With the lid locked, an operator should still be able to check whether a stopped mixer is filled to its top mark. He pokes a rod through the lid's grate and looks how far it comes out wet.

The grate's slots are 10 mm wide. The full mark lies 153 mm below the grate's upper face, and the rod should reach at least 30 mm below that. The rod is held by a plastic grip with an M5 thread, 17 mm deep, in its lower end. That end is 9 mm across and widens upward by 1 mm in every 3, so it stops 3 mm down in the slot. Between uses the rod hangs outside the drum, its axis 12 mm from a steel hoop. Putty gets wiped off it many times a day. 200 a year.

Length settles this part. The grip stops 3 mm down in the slot, so the free rod must be at least 180 mm long. I make it 190, which reaches 40 mm below the full mark. Another 14 mm goes into the grip, 204 in all.

Diameter is 5 mm: the M5 thread is then cut straight on the bar without turning it down. It passes the 10 mm slot easily and clears the hoop by 9 mm when it hangs. The thread is 16 mm long, so it never runs out before the rod is home.

304 bar, passivated, stands wet alkaline putty and wiping. Both ends have a 0.5 mm chamfer, one to start the thread and one so that the tip doesn't scratch. On a plain rod nothing shows which wet length means full. With the grip 3 mm down in the slot, the tip is 193 mm below the grate's upper face, so a full drum wets the lowest 40 mm. So the rod has a ring turned 40 mm from its tip: if it comes out covered, the drum is full. The ring is a V, 0.5 mm wide and 0.2 mm deep, without square corners to hold putty, so it still wipes clean. The work is cutting, threading, chamfering and turning that ring.

CAD program (FreeCAD, mm):

```python
"""Dip rod, upright: z = 0 is its free lower tip, and the M5 thread, not drawn, is at the top.

HOLDER_Z and DIP_END are heights above the ground, of the grip's seat and the rod's tip, while the rod hangs outside the drum; DIP_TIP is the grip's lower end, from its seat.
"""

import FreeCAD as App
import Part
from FreeCAD import Vector

HOLDER_Z = 1366
DIP_END = 1138
DIP_D = 5
DIP_IN = 14
MARK_Z, MARK_W, MARK_DEEP = 40, 0.5, 0.2  # ring at the full drum's level, from the tip

DIP_TIP = -38
DIP_L = HOLDER_Z + DIP_TIP + DIP_IN - DIP_END

r = DIP_D / 2
chamfer = 0.5
half_section = Part.makePolygon([
    Vector(0, 0, 0),
    Vector(r - chamfer, 0, 0),
    Vector(r, 0, chamfer),
    Vector(r, 0, MARK_Z - MARK_W / 2),  # the ring, a V that wipes clean
    Vector(r - MARK_DEEP, 0, MARK_Z),
    Vector(r, 0, MARK_Z + MARK_W / 2),
    Vector(r, 0, DIP_L - chamfer),
    Vector(r - chamfer, 0, DIP_L),
    Vector(0, 0, DIP_L),
    Vector(0, 0, 0),
])
rod = Part.Face(half_section).revolve(Vector(0, 0, 0), Vector(0, 0, 1), 360)

result = rod
Part.show(result)
```
